Two wrist motors of a robot sit too far from the shafts they drive, and one of these gears bridges each gap: 3,000 a year. Each turns freely on a 25 × 52 × 15 mm ball bearing on a fixed pin. It meshes with a 24-tooth pinion at 130 mm and a 36-tooth gear at 145 mm, 148° apart about the pin, all of module 2.5 and 20° with 16 mm of face. Taking the rear face of the teeth as zero, neighbours on the pin leave room from −5.5 to +20 mm. The two meshes together push on the pin with up to 1.3 kN, reversing, at up to 1,150 rpm in grease.

Both centre distances give 80 teeth, so the tip diameter is 205 mm.

A single bearing resists tilting poorly, so it has to sit under the teeth. I bore its seat to end level with their front face: the bearing then lies from 1 to 16 mm, within 0.5 mm of their middle. The 52 mm seat is 0.02 mm tight, because the load turns relative to the outer ring.

A lip bored to 46 mm stops the ring at the front, and a 55 mm groove behind takes a circlip. The Ø70 hub reaches from −4 to 18.5 mm for these two, inside the room on the pin, and leaves 7.5 mm of wall over the groove. The web stays a plain disc, quick to turn.

16MnCr5 is hobbed and case-hardened, and the seats are ground. Teeth are cut 0.15 mm thin, as a wheel this size grows in the quench.

The part in CadQuery (millimetres):

```python
"""Idler gear."""

import math
import cadquery as cq


def polar(radius, angle):
    return (radius * math.cos(math.radians(angle)), radius * math.sin(math.radians(angle)))


SNUG = 0.02
THINNING = 0.02  # of every gear tooth after hardening, in modules
QUENCH_GROWTH, QUENCH_OVAL = 0.001, 0.08  # what hardening adds to a wheel's diameter at most: a share of it, and out of round
WRIST_MODULE, FACE = 2.5, 16
COUNT = 80
HUB, SEAT, BORE = 70 / 2, (52 - SNUG) / 2, 46 / 2
GROOVE = 55 / 2  # groove: DIN 472, 52
EDGE = 0.3


def half_tooth(module, count, radius, backlash):
    """Half the angle that an involute tooth takes up at a radius, in degrees."""
    base = module * count / 2 * math.cos(math.radians(20))
    involute = lambda angle: math.tan(angle) - angle
    return math.degrees((math.pi / 2 - backlash / module) / count + involute(math.radians(20)) - involute(math.acos(min(base / radius, 1))))


def backlash(module, count):
    """What a tooth is thinned by when it is cut: its share of the mesh's and what the quench will add."""
    swell = QUENCH_GROWTH * module * count + QUENCH_OVAL
    return round(THINNING * module + swell * math.tan(math.radians(20)), 2)


def toothed_rim(module, count, width, inner):
    """A ring with involute teeth of 20 degrees; one stands on +x."""
    # Hardened teeth stay as hobbed; honing their flanks needs a gear finisher
    root, top = module * (count / 2 - 1.25), module * (count / 2 + 1)
    middle = (root + top) / 2
    a_root, a_middle, a_top = (half_tooth(module, count, r, backlash(module, count)) for r in (root, middle, top))
    rim = cq.Workplane("XY").moveTo(*polar(root, -a_root))
    for k in range(count):
        turn = 360 * k / count
        if k:
            rim = rim.lineTo(*polar(root, turn - a_root))
        rim = (
            rim.threePointArc(polar(middle, turn - a_middle), polar(top, turn - a_top))
            .threePointArc(polar(top, turn), polar(top, turn + a_top))
            .threePointArc(polar(middle, turn + a_middle), polar(root, turn + a_root))
        )
    return rim.close().circle(inner).extrude(width)


# Hub with its bearing seat, ring groove and chamfers, as (radius, z)
hub = (
    cq.Workplane("XZ")
    .polyline([
        (HUB - EDGE, -4), (HUB, -4 + EDGE),
        (HUB, 18.5 - EDGE), (HUB - EDGE, 18.5),
        (BORE + EDGE, 18.5), (BORE, 18.5 - EDGE),
        (BORE, FACE + EDGE), (BORE + EDGE, FACE),
        (SEAT, FACE), (SEAT, 1),
        (GROOVE, 1), (GROOVE, -1.15),
        (SEAT, -1.15), (SEAT, -4 + EDGE), (SEAT + EDGE, -4),
    ])
    .close()
    .revolve(360, (0, 0, 0), (0, 1, 0))
)

result = hub.union(toothed_rim(WRIST_MODULE, COUNT, FACE, (GROOVE + HUB) / 2))
```
